A gripper carries its two fingers on two jaws of one shape, 8,000 a year. This is the front one; the rear is turned half round about z. Datum: gripper's middle at the housing joint, mid-stroke; x along the stroke, closing toward +x, y rearward, z up.

- **Channel:** wall y −9.9, ceiling z −7.9, ends x ±25. A 28 × 19 mm window in the ceiling, covered at z 0, must stop the jaw after ±4 mm.
- **Crossed rollers, 1.5 mm:** y −9.7 at z −11.35, −19.85; y 0 at z −16.4, −20.3.
- **Drive:** head 10 × 8 × 6.4 mm centred at z −7, moving ±3.5 mm. Its rib, 3.47 × 7.9 mm, reaches y −6.5 and rises 41.2° toward +x.
- **Finger:** M6 at y 0, z −31.7; 3 mm pins at (6, −27.7), (−6, −35.7).
- **End plates:** M2.5 screws at y −4.2, z −15.6; 1.5 mm pips 5 mm above and below.

Load: 160 N along x, 60 mm below the M6, with 75 N upward.

The tracks and the drive slot must be hard while the finger post stays tough, so I take 16MnCr5: milled from flat bar, case-hardened without a case on the post, then ground.

The bar is 40.5 mm long, which spreads the tipping load and still stays inside the channel at ±4 mm. A 20 mm lug rises into the 28 mm window. It gives the 8 mm stroke and carries the upper part of the slot.

The slot is 3.5 mm wide, 0.03 mm more than the rib, and ends in a 4 mm hole where the grinding pin runs out. A bay around the head leaves 0.25 mm beside it.

The post is 18 × 7 mm, centred on the gripper, and so reaches under the other jaw with 0.5 mm of clearance. It joins its own bar over only 8.2 mm of width: 160 N × 67 mm / 67 mm³ = 160 MPa. Cones at the tracks' ends lead the rollers in.

The model, in FreeCAD:

```python
"""Base jaw. The front jaw, with its post at -x. The rear jaw is the same piece turned about z."""

import FreeCAD as App
import Part
from FreeCAD import Vector
from math import atan2, degrees, sqrt

LENGTH, WIDTH = 50, 30
PITCH = {2: 0.4, 2.5: 0.45, 3: 0.5, 4: 0.7, 5: 0.8, 6: 1}  # metric coarse threads; blind ones run past their screw by the tap's lead or more
STROKE, TRAVEL = 8, 7  # of each jaw, and of the piston
SLOPE = degrees(atan2(TRAVEL, STROKE))
GUIDE_H = 24.5
CHANNEL_W = 19.8
WINDOW_L = 28
TRACK_MID, TRACK_SPAN, GAP = -15.6, 8.5, 0.4
OUTER_TRACKS = (TRACK_MID + TRACK_SPAN / 2, TRACK_MID - TRACK_SPAN / 2)
INNER_TRACKS = (-16.4, -20.3)  # between the jaws, under the wedge
TRACK_Y = (CHANNEL_W - GAP) / 2
TRACKS = [(y, z) for y in (-TRACK_Y, TRACK_Y) for z in OUTER_TRACKS] + [(0, z) for z in INNER_TRACKS]
JAW_TRACKS = [(y, z) for y, z in TRACKS if y <= 0]
ROLLER_D = 1.5
PRELOAD = 0.002  # housing and jaws are gauged over their tracks, and each gripper gets the roller grades that give this
TRACK_D = ROLLER_D - PRELOAD
VEE = TRACK_D / sqrt(2)  # from the middle of a roller to the root of its track
RUN_IN_D = 2.4  # 60 degree cones at the ends of the jaws' tracks lead the rollers in
RELIEF_W, RELIEF_DEPTH = 0.4, 0.1  # slit at each root for the grinding wheel
JAW_L, JAW_TOP, JAW_BOTTOM = 40.5, -8.2, -24.6
JAW_INNER, JAW_OUTER = GAP / 2, CHANNEL_W / 2 - GAP
POST_T, POST_W, POST_TOP, POST_END, POST_BEVEL, POST_ROOT = 7, 18, -25.1, -39.2, 0.6, 0.76
POST_RELIEF = 0.6  # slit where the post's shoulder meets the bar
FINGER_THREAD, FINGER_Z, PIN_D = 6, -31.7, 3  # M6 and two 3 H7 holes for the fingers
PINS = [(6, FINGER_Z + 4), (-6, FINGER_Z - 4)]
END_SCREW_Y, END_THREAD, END_DEPTH = 4.2, 6.2, 7.5
LUG_L, LUG_TOP, LUG_OUTER, LUG_BEVEL = WINDOW_L - STROKE, -0.4, 8.9, 2  # rises into the window and keeps the rib in its slot
BAY_L, BAY_FLOOR, BAY_R, CHEEK_Y = 22, -14.2, 2.5, 4.25  # clear of the wedge's head all round
SLOT_W, SLOT_Y, LIP_X, LIP_Z = 3.5, 6.8, 4.2, -2.5
SLOT_END, RUN_OUT_D = 7.8, 4  # the slot ends in a wider hole, where the grinding pin runs out
HEAD_Z = -7
PIP_SPAN = 10
PIP_HOLE = (1.6, 1.8)


def prism(points, length):
    """A section in y and z, extruded along x to both sides of the middle."""
    corners = [Vector(-length / 2, y, z) for y, z in points]
    return Part.Face(Part.makePolygon(corners + corners[:1])).extrude(Vector(length, 0, 0))


def track():
    """The room that a row of rollers needs."""
    rows = []
    for y, z in JAW_TRACKS:
        rows.append(prism([(y + VEE, z), (y, z + VEE), (y - VEE, z), (y, z - VEE)], 2 * JAW_L))
        depth = VEE + RELIEF_DEPTH
        rows.append(Part.makeBox(2 * JAW_L, 2 * depth, RELIEF_W, Vector(-JAW_L, y - depth, z - RELIEF_W / 2)))
    return rows[0].multiFuse(rows[1:])


def countersink(diameter, position, direction):
    """A 90 degree countersink, a tenth wider than its hole."""
    radius = 1.1 * diameter / 2
    return Part.makeCone(radius, 0, radius, position, direction)


post_x = (POST_T - JAW_L) / 2
post = Part.makeBox(POST_T, POST_W, JAW_BOTTOM - POST_END, Vector(-JAW_L / 2, -POST_W / 2, POST_END))
post = post.makeChamfer(POST_BEVEL, [e for e in post.Edges if e.BoundBox.ZLength > 1])
post = post.makeChamfer(POST_BEVEL, [e for e in post.Edges if e.CenterOfMass.z < POST_END + 0.1])

body = Part.makeBox(LENGTH, WIDTH, JAW_TOP - JAW_BOTTOM, Vector(-LENGTH / 2, -WIDTH / 2, JAW_BOTTOM))
body = body.fuse(post).removeSplitter()
post_root = [
    e
    for e in body.Edges
    if abs(e.CenterOfMass.x - post_x) < POST_T
    and abs(e.CenterOfMass.y) < POST_W / 2 + 1
    and abs(e.CenterOfMass.z - JAW_BOTTOM) < 0.1
]
body = body.makeFillet(POST_ROOT, post_root)

# section of bar and post
section = prism(
    [
        (-JAW_OUTER, POST_END),
        (POST_W / 2, POST_END),
        (POST_W / 2, POST_TOP),
        (-JAW_INNER - POST_RELIEF, POST_TOP),
        (-JAW_INNER - POST_RELIEF, POST_TOP + RELIEF_W),
        (-JAW_INNER, POST_TOP + RELIEF_W),
        (-JAW_INNER, JAW_TOP),
        (-JAW_OUTER, JAW_TOP),
    ],
    JAW_L,
).cut(track())
body = body.common(section).removeSplitter()
end_edge = [
    e
    for e in body.Edges
    if e.CenterOfMass.x > JAW_L / 2 - 0.01 and abs(e.CenterOfMass.z - JAW_BOTTOM) < 0.01
]
body = body.makeChamfer(POST_BEVEL, end_edge)

lug = Part.makeBox(LUG_L, LUG_OUTER - CHEEK_Y, LUG_TOP - JAW_TOP, Vector(-LUG_L / 2, -LUG_OUTER, JAW_TOP))
lug = lug.makeChamfer(
    LUG_BEVEL,
    [e for e in lug.Edges if e.BoundBox.ZLength > 1 and e.CenterOfMass.y < -LUG_OUTER + 0.1],
)
bay = Part.makeBox(BAY_L, CHEEK_Y, GUIDE_H, Vector(-BAY_L / 2, -CHEEK_Y, BAY_FLOOR))
bay = bay.makeFillet(BAY_R, [e for e in bay.Edges if e.BoundBox.YLength > 1])
body = body.fuse(lug).cut(bay)

# slanted slot for the wedge's rib, with blunted lips
slot = Part.makeBox(JAW_L, SLOT_Y, SLOT_W, Vector(-SLOT_END, -SLOT_Y, -SLOT_W / 2))
run_out = Part.makeCylinder(RUN_OUT_D / 2, SLOT_Y, Vector(-SLOT_END, 0, 0), Vector(0, -1, 0))
for tool in (slot, run_out):
    tool.rotate(Vector(0, 0, 0), Vector(0, -1, 0), SLOPE)
    tool.translate(Vector(0, 0, HEAD_Z))
lips = Part.makeBox(LUG_L, SLOT_Y, SLOT_W, Vector(LIP_X, -SLOT_Y, LIP_Z))
body = body.cut(slot).cut(run_out).cut(lips).removeSplitter()

for diameter, y, z in [(FINGER_THREAD, 0, FINGER_Z)] + [(PIN_D, y, z) for y, z in PINS]:
    body = body.cut(Part.makeCylinder(diameter / 2, POST_T, Vector(-JAW_L / 2, y, z), Vector(1, 0, 0)))
    for x, way in ((post_x + POST_T / 2, 1), (-JAW_L / 2, -1)):
        body = body.cut(countersink(diameter, Vector(x, y, z), Vector(-way, 0, 0)))

for way in (1, -1):
    inward = Vector(-way, 0, 0)
    screw = Vector(way * JAW_L / 2, -END_SCREW_Y, TRACK_MID)
    body = body.cut(Part.makeCylinder(2.5 / 2, END_THREAD, screw, inward))
    body = body.cut(countersink(2.5, screw, inward))
    body = body.cut(Part.makeCylinder((2.5 - PITCH[2.5]) / 2, END_DEPTH, screw, inward))
    for side in (-1, 1):
        pip = screw + Vector(0, 0, side * PIP_SPAN / 2)
        body = body.cut(Part.makeCylinder(PIP_HOLE[0] / 2, PIP_HOLE[1], pip, inward))
    for y, z in JAW_TRACKS:
        run_in = Part.makeCone(
            RUN_IN_D / 2,
            0,
            RUN_IN_D / 2 * sqrt(3),
            Vector(way * JAW_L / 2, y, z),
            inward,
        )
        body = body.cut(run_in)

result = body
Part.show(result)
```
